A 10 W halogen lamp in a spectrophotometer must be set so that its filament falls on a slit, and this part joins the lamp's carrier to the instrument's base. With the lamp's axis and the base's top face as datum, the carrier offers an upright face 18 mm out, with two M3 threads 7 mm either side of centre and 16.5 mm up. The base has two M3 nuts 31 mm out, also 7 mm either side. Lamp and carrier weigh about 40 g. The filament needs at least 1.5 mm of adjustment either way, in height and along the line towards the nuts. A hood's wall stands 48 mm from the axis, and it is hot and dry inside. The yearly need is 3,000.

Adjustment is the whole task, as 40 g loads nothing. I use a plain angle in 1.5 mm DC01 steel, which bears the lamp's heat, and put each direction of movement in its own leg. The upright has two vertical slots and the foot two slots that run away from the lamp. All are 7 x 3.4 mm, so an M3 screw can shift 2 mm either way. One direction stays clamped while the other is set.

The upright is 24.5 mm high and the foot 20 mm long, which ends 38 mm from the lamp's axis, inside the hood. At 28 mm wide, the angle keeps 5.3 mm of metal outside the slots. The foot's screw heads stay clear of the bend at the end of their travel. It is laser cut, folded once at a 1.5 mm inside radius, tumbled and zinc plated.

The part in CadQuery (millimetres):

```python
"""Lamp foot."""

import cadquery as cq

SHEET = 1.5
RIM = 15
FLOOR = RIM + SHEET
LAMP_POST_X = 18
LAMP_W = 28
LAMP_FOOT_SCREWS, LAMP_CLAMP_Y, LAMP_CLAMP_Z = [(LAMP_POST_X + 13, y) for y in (-7, 7)], (-7, 7), 33

post_top = LAMP_CLAMP_Z + 8 - FLOOR

foot = (
    cq.Workplane("XZ")
    .polyline([
        (LAMP_POST_X, post_top),
        (LAMP_POST_X, 0),
        (LAMP_POST_X + 20, 0),
        (LAMP_POST_X + 20, SHEET),
        (LAMP_POST_X + SHEET, SHEET),
        (LAMP_POST_X + SHEET, post_top),
    ])
    .close()
    .extrude(LAMP_W / 2, both=True)
    # the bend: inside radius SHEET, outside radius 2 * SHEET
    .edges(cq.selectors.NearestToPointSelector((LAMP_POST_X, 0, 0)))
    .fillet(2 * SHEET)
    .edges(cq.selectors.NearestToPointSelector((LAMP_POST_X + SHEET, 0, SHEET)))
    .fillet(SHEET)
)

foot_slots = (
    cq.Workplane("XY")
    .pushPoints(LAMP_FOOT_SCREWS)
    .slot2D(7, 3.4)  # sets the lamp sideways
    .extrude(SHEET)
)
clamp_slots = (
    cq.Workplane("YZ")
    .workplane(offset=LAMP_POST_X)
    .pushPoints([(y, LAMP_CLAMP_Z - FLOOR) for y in LAMP_CLAMP_Y])
    .slot2D(7, 3.4, 90)  # sets its height
    .extrude(SHEET)
)

result = foot.cut(foot_slots).cut(clamp_slots)
```
